Two of these close the ends of a server cabinet's bottom and carry its casters, so 6,000 a year. Take the cabinet's centreline and mid-depth as datum. The plate lies under ledges whose inner edges are at 234 either side, between walls 510 apart, and reaches from 190 to 454. Across its outer end runs a cross member, whose ledge has its inner edge at 434 and whose wall is at 455. Casters, with M6 holes at 35 × 52, are centred at 228.5 and 350. Their outer screws go through to ledge nuts at 246, and a further ledge nut sits at 246 and 225. M12 levelling feet pass at 236 and 436, and M12 floor anchors at 210 and 255. A brush entry with a 343 × 59 rim and M4 studs 364 apart is centred at 372. Two M6 earth studs are needed. Each caster pushes up with 550 N while rolling, its wheel up to 25 mm inboard.

Bending decides the thickness. With the wheel trailing inward, its push comes up 30 mm inside the ledge and bends the plate. In 3 mm DC01 I estimate about 130 MPa at the worst hole, against a yield of at least 140. That is close and has to be tested. A 1.2 sheet would see about six times the stress.

The inner edge has no ledge, so it gets a 20 mm flange. The outer edge lies under the cross member's ledge and stays flat.

Each caster has two 8.7 holes for clinch nuts at 211, and two 7.5 clearance holes at 246 that let its outer screws reach the ledge nuts. Half of its fixing is then straight into the frame. Feet and anchors pass through 14 mm holes. The cable slot is 344 × 60, which leaves 0.5 round the brush's rim. Everything is punched in one setting, then folded and powder coated, with the earth points masked.

The model, in CadQuery:

```python
"""Caster plate.

The origin is the middle of the cable slot, 372 from the cabinet's mid-depth, on the face that lies against the ledges.
y runs toward the cabinet's end and z runs down, so the flange hangs below the plate.
"""

import cadquery as cq

WIDTH = 600
DEPTH = 1000
CLINCH_HOLE = 8.7
MEMBER_W = 45
BOSS_AT = 64
COVER_PLAY, COVER_HOLE = 1, 7.5  # a side, and round an M6 screw: room for the bolted frame's scatter
COVER_W, COVER_L = WIDTH - 2 * (MEMBER_W + COVER_PLAY), DEPTH - 2 * (MEMBER_W + COVER_PLAY)
BOSS_X, BOSS_Y = WIDTH / 2 - BOSS_AT, DEPTH / 2 - BOSS_AT
CABLE_SLOT, CABLE_Y = (344, 60), 372
BRUSH_STUD = 182
FLOOR_L = 380
LEDGE_X, FLOOR_SCREW_Y, PLATE_SCREW_Y = 246, 150, 225
PLATE_T, PLATE_FLANGE, FOOT_HOLE, EARTH_AT, ANCHOR_AT = 3, 20, 14, (170, 290), (210, 255)
CASTER_X = 228.5
CASTER_Y = 350
CASTER_PITCH = (35, 52)
LEDGE_YS = [end * y for y in (FLOOR_SCREW_Y, PLATE_SCREW_Y, CASTER_Y - CASTER_PITCH[1] / 2, CASTER_Y + CASTER_PITCH[1] / 2) for end in (-1, 1)]

CASTER_HOLES = [(side * (CASTER_X - CASTER_PITCH[0] / 2), CASTER_Y + end * CASTER_PITCH[1] / 2 - CABLE_Y) for side in (-1, 1) for end in (-1, 1)]
PLATE_EARTHS = [(side * EARTH_AT[0], EARTH_AT[1] - CABLE_Y) for side in (-1, 1)]  # one for the bonds, one for the building's earth
PLATE_HOLES = {CLINCH_HOLE: CASTER_HOLES, 6: PLATE_EARTHS, 4: [(-BRUSH_STUD, 0), (BRUSH_STUD, 0)],
               COVER_HOLE: [(side * LEDGE_X, y - CABLE_Y) for side in (-1, 1) for y in LEDGE_YS if y > FLOOR_L / 2],
               FOOT_HOLE: [(side * x, y - CABLE_Y) for x, y in ((BOSS_X, BOSS_Y), ANCHOR_AT) for side in (-1, 1)]}  # feet, and M12 floor anchors
PLATE_ENDS = (FLOOR_L / 2 - CABLE_Y, COVER_L / 2 - CABLE_Y)

t, (inner, outer) = PLATE_T, PLATE_ENDS
plate = (
    cq.Workplane("YZ")
    .polyline([(inner, 0), (outer, 0), (outer, t), (inner + t, t), (inner + t, PLATE_FLANGE), (inner, PLATE_FLANGE)])
    .close()
    .extrude(COVER_W / 2, both=True)
    # the bend, of inside radius t
    .edges(cq.selectors.NearestToPointSelector((0, inner, 0))).fillet(2 * t)
    .edges(cq.selectors.NearestToPointSelector((0, inner + t, t))).fillet(t)
    .cut(cq.Workplane("XY").rect(*CABLE_SLOT).extrude(t))
)
for d, places in PLATE_HOLES.items():
    plate = plate.cut(cq.Workplane("XY").pushPoints(places).circle(d / 2).extrude(t))

result = plate
```
